- Closes the back of a 111 mm wide instrument column and carries all its connections.
- Datum: the column's turning axis, x right and z up as seen from the front.
- It bears on a foot plate with M4 threads at (±34, −145) and a top frame with M4 threads at (±34, 58).
- The foot plate's 29 mm wide tail, with 5.5 mm fillets at its root, sticks out through it from z = −154 to −136, with a 32 mm nut below, down to −160.
- Connectors, each with a 12 mm threaded body and a nut: M16 at (±28, −112), M8 at (−28, −82) and (−28, −62), M12 at (28, −72).
- Inside: a cable clip, M3 at (9, −28), and the head of an earth stud, M4 at (−22, −28), which runs out through the plate to take the host's earth lead. A motor ends 2 mm short of the bearing face at z = −78.
- Side covers screw on at z = −122, −18, −2 and 22.
- Load: plugging by hand. Make 60 a year.

Two needs pull apart here. The side covers want an edge thick enough for M3 threads, while 12 mm connector bodies want a thin panel. I mill the plate from 8 mm 6061 and pocket it 6 mm deep from the inside. The rim stays 8 mm thick, and the connectors clamp on a 2 mm skin with room for their nuts.

The pocket also widens the gap behind the motor from 2 to 8 mm. A full-thickness band, 10 mm high, crosses at z = −28 and gives the clip screw and earth stud proper threads.

At the foot a slot 42 mm wide clears the 32 mm nut by 5 mm on each side. With a plain edge, its rounded top corners would foul the fillets at the tail's root by up to 0.17 mm, and the plate would not seat flat. So the slot's inner edge has a 1 mm chamfer, which opens it to 40.4 mm at z = −136, where the root is 40 mm wide. Connector holes are 0.5 mm over the thread. Four M4 screws sit in counterbores from outside, so the plate comes off to the rear with its connectors. It is anodised, but the screw seats and both seats of the earth stud are masked, because the film insulates.

The part in CadQuery (millimetres):

```python
"""Rear plate. Origin on the turning axis, in the bearing face; x is right, y is up (the brief's z) and z looks to the front.
So UP is towards the inside of the column, and the outer face lies at z = -8."""

import cadquery as cq

PITCH = {2: 0.4, 3: 0.5, 4: 0.7, 5: 0.8, 6: 1, 20: 1}
TAP_DRILL = {2: 1.6, 3: 2.5, 4: 3.3, 5: 4.2, 6: 5, 20: 19}
CLEAR = {2: 2.4, 3: 3.4, 4: 4.5, 6: 6.6, 8: 9}
COUNTERBORE = {2: 4.4, 3: 6.5, 4: 8, 6: 11}
SINK = {2: 1.5, 3: 7, 4: 4.5, 6: 6.5}  # depth of the counterbore
R10 = 5.5
AXIS_Z = 202
LOBE_R = 14.5
TRAY_Z = 66
TRAY_H = 36
COLUMN_TOP = 268
COLUMN_R = 8
COLUMN_FOOT = TRAY_Z - TRAY_H
WALL_X = 55.5
WALL_T = 8
REAR_SCREW_X = 34
REAR_SCREW_Z = (57, COLUMN_TOP - COLUMN_R)
FRAME_Z = 254
FRAME_T = 12
HOOD_STEP = 4
PANEL_SCREW_Z = (80, 184)
COVER_SCREW_Z = (200, 224)
SOCKET_X, SOCKET_Z, SOCKET_D, PANEL_PLAY, REAR_SKIN = 28, 90, 16, 0.5, 2
AIR_Z, AIR_D, SUCTION_Z, SUCTION_D = (120, 140), 8, 130, 12  # supply and exhaust; the line that draws dust out of the column
EARTH_X = -22
CLIP_X = 9
CLIP_Z = 174
SIDES = (-1, 1)


def panel(x0, x1, y0, y1, z0, z1, r):
    """A block between two corners, its upright edges rounded."""
    return (
        cq.Workplane("XY", origin=(x0, y0, z0))
        .box(x1 - x0, y1 - y0, z1 - z0, centered=False)
        .edges("|Z")
        .fillet(r)
    )


def side_holes(heights, m, depth):
    """Blind threads in the right side; the core hole runs three pitches further."""
    points = [(z - AXIS_Z, 0) for z in heights]
    return (
        cq.Workplane("YZ", origin=(WALL_X, 0, -WALL_T / 2))
        .pushPoints(points)
        .circle(m / 2)
        .extrude(-depth)
        .pushPoints(points)
        .circle(TAP_DRILL[m] / 2)
        .extrude(-(depth + 3 * PITCH[m]))
    )


REAR_SCREWS = [(s * REAR_SCREW_X, z - AXIS_Z) for s in SIDES for z in REAR_SCREW_Z]
SOCKETS = [(s * SOCKET_X, SOCKET_Z - AXIS_Z) for s in SIDES]
AIR_PORTS = [(-SOCKET_X, z - AXIS_Z) for z in AIR_Z]
SUCTION_PORT = (SOCKET_X, SUCTION_Z - AXIS_Z)
CLIP_AT, EARTH_AT = ((x, CLIP_Z - AXIS_Z) for x in (CLIP_X, EARTH_X))

foot, head, arch, gap = COLUMN_FOOT - AXIS_Z, FRAME_Z + FRAME_T + HOOD_STEP - AXIS_Z, TRAY_Z + 1 - AXIS_Z, LOBE_R + R10 + 1

slot = (
    cq.Workplane("XY", origin=(-gap, foot, -WALL_T))
    .box(2 * gap, arch - foot, WALL_T, centered=False)
    .edges("|Z and >Y")
    .fillet(R10)
)
plate = (
    panel(-WALL_X, WALL_X, foot, head, -WALL_T, 0, 2)
    .cut(slot)
    .edges(cq.selectors.BoxSelector((-WALL_X / 2, foot - 1, -0.1), (WALL_X / 2, arch + 1, 0.1)))
    .chamfer(1)  # the slot's inner edge clears the fillets at the root of the foot plate's tail
)
for low, high in ((arch + 6, CLIP_AT[1] - 5), (CLIP_AT[1] + 5, FRAME_Z - 2 - AXIS_Z)):
    plate = plate.cut(panel(-45, 45, low, high, REAR_SKIN - WALL_T, 0, R10))

# holes from the outer face
plate = (
    plate.copyWorkplane(cq.Workplane("XY", origin=(0, 0, -WALL_T)))
    .pushPoints(REAR_SCREWS).circle(CLEAR[4] / 2).cutBlind(WALL_T)
    .pushPoints(REAR_SCREWS).circle(COUNTERBORE[4] / 2).cutBlind(SINK[4])
    .pushPoints(SOCKETS).circle((SOCKET_D + PANEL_PLAY) / 2).cutBlind(WALL_T)  # M12 panel sockets, M16 x 1.5 bodies
    .pushPoints(AIR_PORTS).circle((AIR_D + PANEL_PLAY) / 2).cutBlind(WALL_T)
    .pushPoints([SUCTION_PORT]).circle((SUCTION_D + PANEL_PLAY) / 2).cutBlind(WALL_T)
    .pushPoints([CLIP_AT]).circle(3 / 2).cutBlind(WALL_T)
    .pushPoints([EARTH_AT]).circle(4 / 2).cutBlind(WALL_T)
)

threads = side_holes(PANEL_SCREW_Z + COVER_SCREW_Z, 3, 7.5)
plate = plate.cut(threads).cut(threads.mirror("YZ"))

result = plate
```
